Where a mower's battery box enters the housing, rain has to be kept out for the machine's life. The box measures 87 x 71 mm and passes through a window in the housing, whose sealing face is a flat ring from 88 x 72 mm inside to 94 x 78 mm outside. The box's flat flange faces it and comes to rest 1.2 mm away, on four 8 mm screw bosses at ±53 and ±33 mm from the window's middle. The joint is static and is opened only for repair. Expect sun-warmed plastic, frost and wet grass; 40,000 joints are closed each year.

Both faces are flat and the gap is fixed by the bosses, so a flat ring is enough, with no moulded profile. EPDM keeps its spring in weather and frost, and a ring die-cut from 1.5 mm sheet needs only a cheap knife tool.

The bosses stop the flange at 1.2 mm, which squeezes the sheet by 0.3 mm, or 20 %, however hard the screws are driven.

The inside is 87.4 x 71.4 mm. It slips over the box with 0.2 mm on each side, so the box centres the ring and no adhesive is needed. The outside is 95 x 79 mm, which covers the 3 mm sealing face with a little to spare on both edges. It also ends 2 mm short of the screw bosses, so the ring needs neither holes nor notches.

The model, in CadQuery:

```python
"""Bay gasket."""

import cadquery as cq

WALL, THIN_WALL = 3, 2.5
BAY_MOUTH = (82, 66)
GASKET_T = 1.5


def pad(size, r, height, by=0.0):
    """A rectangle with corners of radius r, drawn in by so much and extruded from z = 0."""
    return (
        cq.Workplane("XY")
        .rect(size[0] - 2 * by, size[1] - 2 * by)
        .extrude(height)
        .edges("|Z")
        .fillet(r - by)
    )


BAY_GASKET = (BAY_MOUTH, 4, (THIN_WALL + 0.2, 2 * WALL + 0.5))

size, r, (inner, outer) = BAY_GASKET
gasket = pad(size, r, GASKET_T, -outer).cut(pad(size, r, GASKET_T, -inner))

result = gasket
```
